This lever works a cabinet lock: it folds into a dish on the door, and swings out to turn the spindle. Datum: the hinge axis where it crosses the spindle's, 11 mm in front of the door.

- Spindle fork 16 wide, pin 3.95 x 24; flange 25 round, 6 behind the datum.
- Pocket 28 wide, round-ended on the spindle's axis, end centres 117 apart; rim 2 in front of the datum.
- It rises 30° to a stop on the flange and can turn from 22°.
- Half cylinder, 17 head, 10 web, 33 high, 40 long: plug 97 below, face 9 in front. M5 cross screw 30 behind that face, 19 below the plug. Its cam, radius 15, turns from sideways to down.
- The socket passes a window 23 wide.
- A keyhole cover's 4 mm pin sits 134 below, with a 5.6 mm spring, 4.3 long when fitted. The cover's wings reach 1.2 behind the lever's face, down its round sides, and climb them when it is turned.
- 5.5 Nm about the spindle; finger hold at the tail.
- 50,000 a year.

A head that must both tilt and turn in a round pocket wants to be a ball. The lever is therefore a round bar of 13.5 mm radius with a ball head on the datum and a flat face 9 mm in front. It reaches 139.5 mm below the datum and is 153 mm long in all.

It is injection moulded in PA6-GF30, hollow from behind with 2.5 mm walls, which thin to about 1.5 mm at the back edge of the round sides, and 1.5 mm ribs. Cheeks 16.4 mm apart straddle the fork. Slides from both sides form the pin's 4.2 mm hole and the countersunk screw hole.

The back is notched to pass the rim from 22°, and the heel is cut to lie flat on the flange at 30°.

The socket clears the cylinder by at least 0.1 mm a side and is open where the cam swings. Its tapered end leads it into the window. The tail thins to 4 mm and then about 2.5 mm, for fingers. A well there holds the cover's spring, and a step in it limits the cover's lift to 1.4 mm.

The model, in FreeCAD:

```python
"""Lever. About the middle of the hinge pin."""

import math

import FreeCAD as App
import Part
from FreeCAD import Vector

DRAFT, FINE_DRAFT = 1, 0.5
WALL = 2.5
PLAY = 0.2  # running fits
DISH_H = 13
RIB_T = 1.5
LEVER_R, FACE_H, HINGE_H = 13.5, 20, 11
LEVER_L, TAIL_R, TAIL_T, TAIL_FROM, TAIL_BLEND, TIP_T, TIP_L = 139.5, 13.7, 4, 121.5, 4, 2.5, 12
LEVER_BACK = 5  # behind the hinge
LEVER_RIBS, CHEEK_L = (-28, -48, -68), 16  # the cheeks run on past the notch
LIFT = 30
FREE_LIFT = 22
HINGE_D = 4
SOCKET_R, SOCKET_W, SOCKET_DEEP, SOCKET_FIT = 11, 15.5, 18, 0.1
TAPER_L, TAPER = 3, 20  # lead-in (degrees) on the socket's end and over its cam slot
SOLID_L = 16  # beside the socket, where the mould's core would end in a feather
WELL_D, WELL_MOUTH, WELL_BOSS_D, WELL_FLOOR, WELL_DEEP = 6.2, 8, 10.4, 1.2, 5.6  # the wide mouth lets the cover rock as a wing climbs
LOCK_Y, LOCK_L, LOCK_A = -97, 40, 30
LOCK_D = 17
LOCK_WEB = 10
LOCK_H = 33
CAM_R = 15
CAM_T = 7
CAM_ROOM = 4
CAM_Z, LOCK_SCREW_DROP = FACE_H - LOCK_A, 19
LOCK_SCREW_HEAD = 9.2
LOCK_SCREW_HOLE = 5.5
LOCK_SCREW_X = -SOCKET_W / 2 + 0.2
PIVOT_FROM_END = 5.5
PIVOT_D = 4
PIVOT_Y = PIVOT_FROM_END - LEVER_L
WING_DROP = 1.2
SPRING_L = 4.3
PIN_L, COVER_LIFT = WELL_FLOOR + SPRING_L, WING_DROP + PLAY
FORK_W = 16
FLANGE_T = 2.5
FLANGE_TOP = WALL + FLANGE_T

X, Y, Z = Vector(1, 0, 0), Vector(0, 1, 0), Vector(0, 0, 1)


def spread(height, angle):
    """How far a drafted wall leans out over a height."""
    return height * math.tan(math.radians(angle))


def arc(a, b, c):
    return Part.Arc(a, b, c).toShape()


def polygon(points):
    return Part.Face(Part.makePolygon(points + points[:1]))


def lock_profile(head, web, z):
    """The DIN 18252 outline, about the plug."""
    r, w = head / 2, web / 2
    neck, foot = -math.sqrt(r**2 - w**2), LOCK_D / 2 + LOCK_WEB / 2 - LOCK_H
    a, b = Vector(w, neck, z), Vector(-w, neck, z)
    c, d = Vector(-w, foot, z), Vector(w, foot, z)
    return Part.Wire([
        arc(a, Vector(0, r, z), b),
        Part.makeLine(b, c),
        arc(c, Vector(0, foot - w, z), d),
        Part.makeLine(d, a),
    ])


def lock_bar(head, web, z, length, taper):
    """The lock's outline, extruded up or down from z."""
    inset = 2 * spread(abs(length), taper)
    return Part.makeLoft([lock_profile(head, web, z), lock_profile(head - inset, web - inset, z + length)], True)


def round_bar(r, length):
    """A bar down from the hinge, with a ball head."""
    side, top = Vector(0, 0, -r), Vector(0, r, 0)
    end, corner = Vector(0, -length, 0), Vector(0, -length, -r)
    profile = Part.Wire([
        arc(side, Vector(0, r * math.sqrt(0.5), -r * math.sqrt(0.5)), top),
        Part.makeLine(top, end),
        Part.makeLine(end, corner),
        Part.makeLine(corner, side),
    ])
    return Part.Face(profile).revolve(Vector(), Y, 360)


def lever_reliefs(reach=40):
    """Taken from the lever's back: the heel, the notch in which the rim runs while the raised lever turns, and the finger gap."""
    tail, tip = FACE_H - HINGE_H - TAIL_T, FACE_H - HINGE_H - TIP_T
    r = LEVER_R + PLAY / 2

    z = DISH_H + 2 * PLAY - HINGE_H
    left, right = Vector(-r, 0, z), Vector(r, 0, z)
    outline = Part.Wire([
        arc(left, Vector(0, -r, z), right),
        Part.makeLine(right, Vector(reach, 0, z)),
        Part.makeLine(Vector(reach, 0, z), Vector(reach, -reach, z)),
        Part.makeLine(Vector(reach, -reach, z), Vector(-reach, -reach, z)),
        Part.makeLine(Vector(-reach, -reach, z), Vector(-reach, 0, z)),
        Part.makeLine(Vector(-reach, 0, z), left),
    ])
    notch = Part.Face(outline).extrude(Vector(0, 0, -reach))
    notch.rotate(Vector(), X, FREE_LIFT)

    heel = Part.makeBox(2 * reach, 2 * reach, reach, Vector(-reach, -reach, FLANGE_TOP - HINGE_H - reach))
    heel.rotate(Vector(), X, LIFT)

    gap = polygon([
        Vector(-reach, -TAIL_FROM, tail),
        Vector(-reach, TIP_L - LEVER_L, tail),
        Vector(-reach, -LEVER_L - 1, tip),
        Vector(-reach, -LEVER_L - reach, tip),
        Vector(-reach, -LEVER_L - reach, tail - reach),
        Vector(-reach, reach - TAIL_FROM, tail - reach),
    ]).extrude(Vector(2 * reach, 0, 0))
    bend = Vector(0, -TAIL_FROM, tail)
    gap = gap.makeFillet(TAIL_BLEND, [e for e in gap.Edges if (e.CenterOfMass - bend).Length < 1e-3])
    return notch.fuse([heel, gap])


def lever_coring():
    inner, roof = LEVER_R - WALL, FACE_H - HINGE_H - WALL
    upper = round_bar(inner, TAIL_FROM).common(
        Part.makeBox(2 * LEVER_R, 3 * TAIL_FROM, LEVER_R, Vector(-LEVER_R, -1.5 * TAIL_FROM, 0))
    )
    outlines = []
    for drop in (0, LEVER_BACK):
        lean = spread(drop, DRAFT)
        r, end = inner + lean, -TAIL_FROM - lean
        a, b = Vector(r, 0, -drop), Vector(-r, 0, -drop)
        c, d = Vector(-r, end, -drop), Vector(r, end, -drop)
        outlines.append(
            Part.Wire([arc(a, Vector(0, r, -drop), b), Part.makeLine(b, c), Part.makeLine(c, d), Part.makeLine(d, a)])
        )
    hollow = upper.fuse(Part.makeLoft(outlines, True))

    # pockets between the ribs and the solid length, narrowing towards the roof
    rise = LEVER_BACK + roof
    lean = spread(rise, FINE_DRAFT)
    front = CHEEK_L + WALL / 2
    walls = [(y, RIB_T) for y in LEVER_RIBS] + [(LOCK_Y, SOLID_L)]
    starts = [front] + [y - t / 2 for y, t in walls]
    ends = [y + t / 2 for y, t in walls] + [WALL - TAIL_FROM]
    pockets = []
    for start, end in zip(starts, ends):
        section = polygon([
            Vector(-LEVER_R, start, -LEVER_BACK),
            Vector(-LEVER_R, start - lean, roof),
            Vector(-LEVER_R, end + lean, roof),
            Vector(-LEVER_R, end, -LEVER_BACK),
        ])
        pockets.append(section.extrude(Vector(2 * LEVER_R, 0, 0)))

    # cheeks beside the fork, each with a drafted side, a drafted end and a conical corner
    x, y = FORK_W / 2 + PLAY, -CHEEK_L
    foot = Vector(x, y, -LEVER_BACK)
    cheek_side = polygon([
        foot,
        Vector(x - lean, y, roof),
        Vector(LEVER_R, y, roof),
        Vector(LEVER_R, y, -LEVER_BACK),
    ]).extrude(Vector(0, front - y, 0))
    cheek_end = polygon([
        foot,
        Vector(x, y - lean, roof),
        Vector(x, front, roof),
        Vector(x, front, -LEVER_BACK),
    ]).extrude(Vector(LEVER_R - x, 0, 0))
    corner = Part.makeCone(0, lean, rise, foot, Z, 90)
    corner.rotate(foot, Z, 180)
    cheek = cheek_side.fuse([cheek_end, corner])

    return hollow.common(Part.makeCompound(pockets)).cut([cheek, cheek.mirror(Vector(), X)])


def lever_socket():
    """For the half cylinder, about its plug; open on the cam's side. Its end and the slot's roof are tapered."""
    top, roof = FACE_H - HINGE_H - WALL, CAM_Z - HINGE_H + CAM_T / 2 + 0.5
    length = FACE_H + SOCKET_DEEP - WALL - TAPER_L
    inset = 2 * spread(length, FINE_DRAFT)
    socket = lock_bar(2 * SOCKET_R, SOCKET_W, top, -length, FINE_DRAFT).fuse(
        lock_bar(2 * SOCKET_R - inset, SOCKET_W - inset, top - length, -TAPER_L, TAPER)
    )

    slot_top = roof + 2 * TAPER_L
    outlines = []
    for drop in (0, LOCK_L):
        lean = spread(drop, FINE_DRAFT)
        r, side = CAM_R + 0.5 + lean, CAM_ROOM + lean
        z = slot_top - drop
        a = Vector(-lean, side, z)
        b = Vector(-lean, -math.sqrt(r**2 - lean**2), z)
        c = Vector(math.sqrt(r**2 - side**2), side, z)
        outlines.append(
            Part.Wire([
                Part.makeLine(a, b),
                arc(b, Vector(r * math.sqrt(0.5), -r * math.sqrt(0.5), z), c),
                Part.makeLine(c, a),
            ])
        )
    lead_in = Part.makeCone(
        SOCKET_R + 1,
        SOCKET_R + 1 - spread(2 * TAPER_L, TAPER),
        2 * TAPER_L,
        Vector(0, 0, slot_top),
        -Z,
    )
    slot = (
        Part.makeLoft(outlines, True)
        .cut(lead_in)
        .cut(Part.makeBox(SOCKET_W, 2 * LOCK_H, 2 * TAPER_L, Vector(-SOCKET_W / 2, -LOCK_H, roof)))
    )
    return socket.cut(slot)


def lever_cross_holes(reach=20):
    """For the hinge pin, and countersunk for the cylinder's screw."""
    head, hole = LOCK_SCREW_HEAD / 2, LOCK_SCREW_HOLE / 2
    screw = polygon([
        Vector(-reach, 0, 0),
        Vector(reach, 0, 0),
        Vector(reach, hole, 0),
        Vector(LOCK_SCREW_X + head - hole, hole, 0),
        Vector(LOCK_SCREW_X - 0.1, head + 0.1, 0),
        Vector(-reach, head + 0.1, 0),
    ]).revolve(Vector(), X, 360)
    screw.translate(Vector(0, LOCK_Y - LOCK_SCREW_DROP, CAM_Z - HINGE_H))
    pin = Part.makeCylinder((HINGE_D + PLAY) / 2, 2 * reach, Vector(-reach, 0, 0), X)
    return screw.fuse(pin)


def tail_outline(r, z):
    """Round at the lever's tip, open-ended past the hinge."""
    y = TAIL_R - LEVER_L
    a, b = Vector(-r, y, z), Vector(r, y, z)
    c, d = Vector(r, TAIL_R, z), Vector(-r, TAIL_R, z)
    return Part.Wire([arc(a, Vector(0, y - r, z), b), Part.makeLine(b, c), Part.makeLine(c, d), Part.makeLine(d, a)])


face = FACE_H - HINGE_H
lean = spread(LEVER_BACK + face, DRAFT)
outline = Part.makeLoft([tail_outline(TAIL_R, face), tail_outline(TAIL_R + lean, -LEVER_BACK)], True)
socket = lever_socket()
socket.translate(Vector(0, LOCK_Y, 0))
lever = (
    round_bar(LEVER_R, LEVER_L + 1)
    .common(outline)
    .cut(lever_reliefs())
    .cut(lever_coring())
    .fuse(socket)
)
for length in (LOCK_L, -LOCK_L):
    waist = lock_bar(LOCK_D + 2 * SOCKET_FIT, LOCK_WEB + 2 * SOCKET_FIT, -LEVER_BACK, length, -FINE_DRAFT)
    waist.translate(Vector(0, LOCK_Y, 0))
    lever = lever.cut(waist)

# well for the cover's spring, with a step that ends the cover's lift
well = Vector(0, PIVOT_Y, face - WELL_FLOOR)
mouth = Vector(0, PIVOT_Y, face - PIN_L + COVER_LIFT)
lever = (
    lever.fuse(Part.makeCylinder(WELL_BOSS_D / 2, WELL_DEEP, well, -Z))
    .cut(Part.makeCylinder(WELL_D / 2, WELL_DEEP, well, -Z))
    .cut(Part.makeCylinder((PIVOT_D + PLAY) / 2, WELL_FLOOR, well, Z))
    .cut(Part.makeCylinder(WELL_MOUTH / 2, WELL_DEEP, mouth, -Z))
    .cut(lever_cross_holes())
)

result = lever.removeSplitter()
Part.show(result)
```
